The last gear of a micro servo, which carries the arm. Heights z along its axis.

- Two bearings, 4 x 7 x 2: one at z 0 to 2 on a fixed post, turning with its outer ring; one at z 5.2 to 7.2 in the cover, slipped over the arm's end last.
- Driving pinion: 9 teeth, module 0.3, shift +0.45, 6.45 mm away, free for meshing at z 1.2 to 3.75. Ratio 34 : 9.
- On the pinion's axis, an 8.13 mm wheel at z 3.75 to 4.85 and a 3.24 mm pinion up to z 1.05.
- Gear room 10.8 mm across.
- Stops in the cover at ±70°, z 3.7 to 5, radius 3.85 to 5.3, for a stop 1.6 mm wide.
- Sensor plug, nylon, 3.44 x 2.64 x 2.15 mm, pressed in from below without play.
- Arm at z 7.9 to 10.5: 15-tooth spline, 3.9 mm, M2 thread.
- 0.32 N m; 64 N sideways at z 11.6.

A joint between teeth and arm could work loose and add play, so wheel, shaft, spline and stop are one piece. It is turned from 16MnCr5, then milled, hobbed, case-hardened and ground: hard teeth on a tough core. The roots see about 290 MPa.

The 34 teeth, shifted by -0.45, measure 10.53 mm and just clear the room. The lower bearing lies inside the wheel, under 1.1 mm of metal at the tooth roots; this saves its height. Below the teeth an 8.4 mm skirt passes the small pinion.

Above the wheel the shaft is 4.5 mm, 0.13 mm clear of the neighbouring wheel, and forms the upper bearing's shoulder. The journal is 3.995 mm and the spline 3.9, so that bearing slips over it.

The stop is a lug 1.6 mm wide, blended into the shaft with 1.25 mm fillets.

Round grooves 0.2 mm deep suit an end mill. At the spline, round the M2 thread, torsion is about 43 MPa. The tap drill runs on into the plug's socket and vents it.

The model, in FreeCAD:

```python
"""Output wheel. Wheel, shaft and spline in one. Heights are the brief's z plus 19.5, the stop lug on +X. The lower bearing and the sensor plug (DRIVER) lie inside it."""

import math
import FreeCAD as App
import Part
from FreeCAD import Vector

LEAD_IN = 0.3


class Gear:
    def __init__(self, module, teeth, shift, low, high, backlash=0.008):
        self.module = module
        self.teeth = teeth
        self.shift = shift
        self.low = low
        self.high = high
        self.backlash = backlash

    @property
    def tip_d(self):
        return self.module * (self.teeth + 2 + 2 * self.shift)

    @property
    def root_d(self):
        return self.module * (self.teeth - 2.5 + 2 * self.shift)

    @property
    def width(self):
        return self.high - self.low


PRESSURE_ANGLE = 20
OUTPUT_WHEEL = Gear(0.3, 34, -0.45, 20.7, 22.85)
BEARING_BORE = 4
BEARING_D = 7
BEARING_W = 2
LOWER_BEARING_Z = 19.5
UPPER_BEARING_Z = 24.7
JOURNAL_D = BEARING_BORE - 0.005  # 0.005 under the upper bearing's nominal bore, so that it slides on
SHOULDER_D, OUTER_SHOULDER_D, RING_RELIEF = 4.5, 6, 0.15
SKIRT_D, SKIRT_Z = 8.4, 19.6
SPLINE_TEETH, SPLINE_D, GROOVE_D, GROOVE_DEPTH = 15, 3.9, 1, 0.2
SPLINE_Z, GROOVE_Z, SPLINE_TOP = 26.8, 27.2, 30
DRIVER_L = 3.4
DRIVER_W = 2.6
DRIVER_H = 2.15
SOCKET_Z = LOWER_BEARING_Z + BEARING_W + RING_RELIEF
STOP_R, STOP_W, STOP_TOP, STOP_FILLET = 4.5, 1.6, 24.25, 1.25
ARM_SCREW_D = 2
ARM_SCREW_PITCH = 0.4
ARM_TAP_DEPTH = 3.9
ARM_DRILL_DEPTH = SPLINE_TOP - SOCKET_Z - DRIVER_H  # the tap drill vents the socket, and takes the stub of the driver's gate


def polar(radius, angle, z=0):
    return Vector(radius * math.cos(math.radians(angle)), radius * math.sin(math.radians(angle)), z)


def line(start, end):
    return Part.LineSegment(start, end).toShape()


def arc(start, middle, end):
    return Part.Arc(start, middle, end).toShape()


def toothed(gear):
    """The face of a spur gear, with a tooth on +X."""
    pressure = math.radians(PRESSURE_ANGLE)
    pitch_r = gear.module * gear.teeth / 2
    base_r, root_r, tip_r = pitch_r * math.cos(pressure), gear.root_d / 2, gear.tip_d / 2
    thickness = gear.module * (math.pi / 2 + 2 * gear.shift * math.tan(pressure)) - gear.backlash

    def half_angle(r):
        roll = math.acos(min(base_r / r, 1))
        return math.degrees(thickness / 2 / pitch_r + math.tan(pressure) - pressure - math.tan(roll) + roll)

    step = 360 / gear.teeth
    last = math.sqrt(tip_r * tip_r - base_r * base_r)
    # the flanks are radial from the root up to the base circle
    radii = [root_r, base_r, math.hypot(base_r, last / 2), tip_r]
    edges = []
    for middle in (k * step for k in range(gear.teeth)):
        rising, falling = ([polar(r, middle + side * half_angle(r), gear.low) for r in radii] for side in (-1, 1))
        edges += [
            line(rising[0], rising[1]),
            arc(rising[1], rising[2], rising[3]),
            arc(rising[3], polar(tip_r, middle, gear.low), falling[3]),
            arc(falling[3], falling[2], falling[1]),
            line(falling[1], falling[0]),
            arc(falling[0], polar(root_r, middle + step / 2, gear.low), polar(root_r, middle + step - half_angle(root_r), gear.low)),
        ]
    return Part.Face(Part.Wire(edges))


def stop_lug(z):
    """The face of the shoulder with the stop lug on +X, filleted where they meet."""
    shoulder_r, y = SHOULDER_D / 2, STOP_W / 2
    end_x = math.sqrt(STOP_R ** 2 - y ** 2)
    # centre of the fillet on +Y
    centre_r = shoulder_r + STOP_FILLET
    angle = math.degrees(math.asin((y + STOP_FILLET) / centre_r))
    centre = polar(centre_r, angle, z)
    on_lug = Vector(centre.x, y, z)
    on_fillet = centre + polar(STOP_FILLET, (angle + 180 + 270) / 2)
    on_shoulder = polar(shoulder_r, angle, z)

    def opposite(p):
        return Vector(p.x, -p.y, p.z)

    return Part.Face(Part.Wire([
        line(opposite(on_lug), Vector(end_x, -y, z)),
        arc(Vector(end_x, -y, z), Vector(STOP_R, 0, z), Vector(end_x, y, z)),
        line(Vector(end_x, y, z), on_lug),
        arc(on_lug, on_fillet, on_shoulder),
        arc(on_shoulder, Vector(-shoulder_r, 0, z), opposite(on_shoulder)),
        arc(opposite(on_shoulder), opposite(on_fillet), opposite(on_lug)),
    ]))


def slot(length, width, z):
    """The face of a slot along X."""
    x, r = (length - width) / 2, width / 2
    return Part.Face(Part.Wire([
        line(Vector(-x, -r, z), Vector(x, -r, z)),
        arc(Vector(x, -r, z), Vector(x + r, 0, z), Vector(x, r, z)),
        line(Vector(x, r, z), Vector(-x, r, z)),
        arc(Vector(-x, r, z), Vector(-x - r, 0, z), Vector(-x, -r, z)),
    ]))


def cylinder(d, low, high):
    return Part.makeCylinder(d / 2, high - low, Vector(0, 0, low))


GROOVE_R = SPLINE_D / 2 - GROOVE_DEPTH + GROOVE_D / 2


def grooves():
    """The grooves of the spline, with one on +X."""
    groove = Part.makeCylinder(GROOVE_D / 2, SPLINE_TOP - GROOVE_Z, Vector(GROOVE_R, 0, GROOVE_Z))
    return [groove.rotated(Vector(0, 0, 0), Vector(0, 0, 1), k * 360 / SPLINE_TEETH) for k in range(SPLINE_TEETH)]


wheel = toothed(OUTPUT_WHEEL).extrude(Vector(0, 0, OUTPUT_WHEEL.width))
lug = stop_lug(OUTPUT_WHEEL.high).extrude(Vector(0, 0, STOP_TOP - OUTPUT_WHEEL.high))
spline = cylinder(SPLINE_D, SPLINE_Z, SPLINE_TOP)
spline = spline.makeChamfer(LEAD_IN, [e for e in spline.Edges if e.BoundBox.ZMin > SPLINE_TOP - 0.01])
wheel = wheel.multiFuse([
    lug,
    cylinder(SKIRT_D, SKIRT_Z, OUTPUT_WHEEL.low),
    cylinder(SHOULDER_D, STOP_TOP, UPPER_BEARING_Z),
    cylinder(JOURNAL_D, UPPER_BEARING_Z, SPLINE_Z),
    spline,
]).removeSplitter()

for groove in grooves():
    wheel = wheel.cut(groove)

wheel = wheel.cut(cylinder(BEARING_D, LOWER_BEARING_Z, LOWER_BEARING_Z + BEARING_W))
wheel = wheel.cut(cylinder(OUTER_SHOULDER_D, LOWER_BEARING_Z, SOCKET_Z))
wheel = wheel.cut(Part.makeCone(BEARING_D / 2 + LEAD_IN, BEARING_D / 2, LEAD_IN, Vector(0, 0, SKIRT_Z)))
wheel = wheel.cut(slot(DRIVER_L, DRIVER_W, SOCKET_Z).extrude(Vector(0, 0, DRIVER_H)))
wheel = wheel.cut(cylinder(ARM_SCREW_D, SPLINE_TOP - ARM_TAP_DEPTH, SPLINE_TOP))
wheel = wheel.cut(cylinder(ARM_SCREW_D - ARM_SCREW_PITCH, SPLINE_TOP - ARM_DRILL_DEPTH, SPLINE_TOP))

result = wheel.removeSplitter()
Part.show(result)
```
